The forks of a 1.4 t stacker hang on one leaf chain. This part joins the chain's lower end to the fork carriage, so people's safety rests on it: it must outlast the chain.

Take the chain's line as the datum, x toward the forks. The carriage plate, 20 mm of S355, has its face at x 44.6. The chain ends in an anchor with an M16 stud, 66 mm long below the seat, with a nut 14.8 mm high at each side of this part.

A fixed round collar of 39 mm radius stands at x −25.4, y −54.4. The part travels past it on every lift and must stay clear, with mast play, paint and the tolerance of two weldments allowed for.

The pull is upward: 14.8 kN at rated load, 18.4 at the relief valve. The chain breaks at 97.9 kN. Quantity: 300 a year.

A solid block is the simplest thing that survives the chain. It is 40 mm thick and 64 wide where it meets the carriage plate. At the chain's breaking load the root sees 97.9 kN × 44.6 mm = 4.4 kN m, which is 256 MPa, under the 345 at which S355 of this thickness yields. At rated load that falls to 39 MPa.

40 mm also suits the stud: with the lower nut on, 11 mm of thread is left over.

The collar takes the corner. I cut that flank back in an arc of 47 mm radius round the collar's centre, so the gap is 8 mm wherever they pass. The price is a thin wall of 4.75 mm between the arc and the 16.5 mm stud hole. The bending there is small, and the arc ends 29 mm before the root.

The outline is plasma cut from S355 plate, the hole drilled, and the block welded on.

The weld must outlast the chain too. It is a 14 mm fillet, 9.9 mm in the throat, along the full 64 mm at the top and again at the underside; the flanks need none. At the chain's breaking load, 4.4 kN m over the 40 mm between them pulls with 109 kN, which is 172 MPa in the throat. With 77 MPa of shear that makes about 190, under the 241 allowed for a fillet in S355.

One hole in the carriage plate must change for this weld. The pallet sensor's upper M5 hole goes right through the plate, 12 mm below the block, where the lower fillet would run over it. It must be blind, drilled from the fork side and 14 mm deep at most; its screw reaches in only 9 mm.

CAD program (build123d, mm):

```python
"""Anchor lug. Its flank toward the collar is cut back in an arc round the collar's centre, RAM_AT.
The chain's line, the brief's datum, stands here at x 775.4, y 14.4 (LIVE_RUN); z runs up from the underside."""

import math
from build123d import *

CLEAR = {3: 3.4, 4: 4.5, 5: 5.5, 6: 6.6, 8: 9, 10: 11, 12: 13.5, 16: 16.5}  # clearance holes


def pair(v):
    return -v, v


def drilled(*groups):
    """A sketch of round holes, from (diameter, centres) pairs."""
    with BuildSketch() as holes:
        for d, centres in groups:
            with Locations(*centres):
                Circle(d / 2)
    return holes.sketch


COLLAR_R = 39
RAM_AT = (750, -40)
SHEAVE_TURN = 25
SHEAVE_PITCH_R = 60
SHEAVE_WAY = Vector(math.sin(math.radians(SHEAVE_TURN)), math.cos(math.radians(SHEAVE_TURN)))
FIXED_RUN, LIVE_RUN = (tuple(Vector(RAM_AT) + SHEAVE_WAY * r)[:2] for r in pair(SHEAVE_PITCH_R))
CARRIAGE_X = 820
LUG_T = 40
LUG_HALF = 32
LUG_CLEAR = 8

x, y = LIVE_RUN
with BuildPart() as lug:
    with BuildSketch() as plan:
        Polygon((x - 20, y - LUG_HALF), (CARRIAGE_X, y - LUG_HALF), (CARRIAGE_X, y + LUG_HALF), (x - 20, y + 18), align=None)
        with Locations(RAM_AT):
            Circle(COLLAR_R + LUG_CLEAR, mode=Mode.SUBTRACT)
        fillet(plan.vertices().group_by(Axis.X)[0], 8)
        add(drilled((CLEAR[16], [LIVE_RUN])), mode=Mode.SUBTRACT)
    extrude(amount=LUG_T)

result = lug.part
```
